Where the power lead enters a servo motor, a hood must cover the joints and hold the lead. Datum: the motor's axis and the plane across it through two M2 threads. These lie 6.3 mm either side of the middle and start 18.3 mm above the axis, in small spot-faces. "Ahead" is toward the shaft end.

Seen from the shaft end, the motor's top is flat at 20 mm on the right of the middle and a 20 mm radius on the left. A wire window, 13.5 mm wide, lies 5.4 to 10.3 mm ahead. An earth screw at the datum rises to 24 mm, with a loop of its wire above it to 27 mm. Two splices, 2.6 mm thick, lie 3.3 mm either side at 22.8 mm height and reach 8.4 mm behind.

The 7 mm lead leaves forward at 24.3 mm height in a rubber grommet of 4.7 mm radius. A crimp ring, 11.8 mm wide, sits 12.9 to 14.4 mm ahead and brings a 30 N pull. Sealant beds the foot. Height limit 35 mm. 20,000 yearly.

Wires of different heights lie under this hood, so its roof steps down with them: 30.3 mm over the lead, 28.5 mm over the earth joint, 25.5 mm over the splices. It is 27.6 mm long and 18.4 mm wide at the foot, with 1.3 mm walls.

It is moulded in PBT-GF30 V0, stiff and flame-retardant beside 200 V wires. With 2° of draft and all hollows open downward, one core forms the inside.

The middle step is also the bench for two M2 × 14 screws. Each passes through a hollow boss, 4.6 mm across, that stands on the motor, so tightening doesn't bend the roof.

The front wall has an arched mouth for the grommet, set 0.1 mm low so that it presses the rubber down. The mouth is about 10 mm wide at its foot, so the 11.8 mm crimp ring can't follow the lead out; the pull goes into the wall and the screws. The underside follows the flat and the round of the motor, which keeps the sealant thin.

CAD program (build123d, mm):

```python
"""Power lead holder.

The origin is on the motor's axis at the hood's front end, 17.55 mm ahead of the plane through the two M2 threads; +Z points ahead and +Y up.
"""

import math
from functools import cache
from build123d import *

SIDE = 40  # the motor's section is a circle with two opposite square corners
CORNER = 3
BRACKET_AT = 61.5
HOUSING_AT = 66
CLEARANCE = {2: 2.2, 2.5: 2.9, 3: 3.4}
HOLDER_WALL, HOLDER_DRAFT, HOLDER_CORNER, HOLDER_FOOT = 1.3, 2, 2, 17
POWER_HOLDER_AT, POWER_HOLDER_WIDE = 46.2, 18.4
POWER_HOLDER_TOP = [(0, 30.3), (14.8, 30.3), (15.2, 28.5), (20.5, 28.5), (21, 25.5), (27.6, 25.5)]  # hood, screw bench, tail
HOLDER_SCREW_AT = (BRACKET_AT + HOUSING_AT) / 2
HOLDER_SCREW_X = 6.3
HOLDER_BOSS = 4.6
POWER_LEAD = 7
POWER_LEAD_Y = 24.3
GROMMET_WALL = 1.2
GROMMET_NOSE = 2
DOWN = (Align.CENTER, Align.CENTER, Align.MAX)


def tan(degrees):
    return math.tan(math.radians(degrees))


def housing_section(side, depth=0):
    with BuildSketch() as flat:
        Circle(side / 2)
        with PolarLocations(0, 2):
            Rectangle(side / 2, side / 2, align=(Align.MIN, Align.MIN))
        fillet([v for v in flat.vertices() if abs(v.X * v.Y) > side], CORNER)
    return Plane.XY.offset(-depth) * flat.sketch


def holder_prism(wide, long, inset):
    with BuildPart() as prism:
        with BuildSketch(Plane.XZ.offset(-HOLDER_FOOT)):
            with Locations((0, -long / 2)):
                RectangleRounded(wide - 2 * inset, long - 2 * inset, HOLDER_CORNER - inset / 2)
        extrude(amount=-HOLDER_FOOT, taper=HOLDER_DRAFT)
    return prism.part


def holder_shape(wide, top, inset=0):
    """A drafted block under the roof line top, smaller all round by inset."""
    long = top[-1][0]
    with BuildPart() as shape:
        with BuildSketch(Plane.YZ):
            Polygon((0, 5), (top[0][1], 5), *[(y, -depth) for depth, y in top], (top[-1][1], -long - 5), (0, -long - 5), align=None)
            if inset:
                offset(amount=-inset, kind=Kind.INTERSECTION)
        extrude(amount=wide, both=True)
        add(holder_prism(wide, long, inset), mode=Mode.INTERSECT)
    return shape.part


def arch(lead, height, depth, ear=0):
    """The grommet's section round its lead."""
    r = lead / 2 + GROMMET_WALL
    with BuildSketch(Plane.XY.offset(-depth)) as flat:
        with Locations((0, height)):
            Circle(r)
        for half in {r, r + ear}:
            foot = half + (height - HOLDER_FOOT) * tan(3)
            Polygon((-foot, HOLDER_FOOT), (foot, HOLDER_FOOT), (half, height), (-half, height), align=None)
    return flat.sketch


def lead_way(lead, height, ahead=GROMMET_NOSE):
    with BuildPart() as way:
        extrude(arch(lead, height, -ahead), amount=ahead + HOLDER_WALL + 0.6, dir=(0, 0, -1))
    return way.part


@cache
def power_seat():
    with BuildPart() as seat:
        extrude(housing_section(SIDE), amount=SIDE, both=True)
    return seat.part


BENCH = POWER_HOLDER_TOP[2][1]
HOLDER_SCREWS = [Location((side * HOLDER_SCREW_X, BENCH, POWER_HOLDER_AT - HOLDER_SCREW_AT), (-90, 0, 0)) for side in (-1, 1)]


def power_holder_room():
    with BuildPart() as room:
        add(holder_shape(POWER_HOLDER_WIDE, POWER_HOLDER_TOP, HOLDER_WALL))
        with Locations(*HOLDER_SCREWS):
            Cone(HOLDER_BOSS / 2 - 0.2, HOLDER_BOSS / 2, BENCH - HOLDER_FOOT + 1, align=DOWN, mode=Mode.SUBTRACT)
    return room.part


@cache
def make_power_lead_holder():
    with BuildPart() as holder:
        add(holder_shape(POWER_HOLDER_WIDE, POWER_HOLDER_TOP))
        add(power_holder_room(), mode=Mode.SUBTRACT)
        add(lead_way(POWER_LEAD, POWER_LEAD_Y - 0.1), mode=Mode.SUBTRACT)
        with Locations(*HOLDER_SCREWS):
            Cone(CLEARANCE[2] / 2 + 0.15, CLEARANCE[2] / 2, BENCH - HOLDER_FOOT, align=DOWN, mode=Mode.SUBTRACT)
        add(power_seat(), mode=Mode.SUBTRACT)
    return holder.part


result = make_power_lead_holder()
```
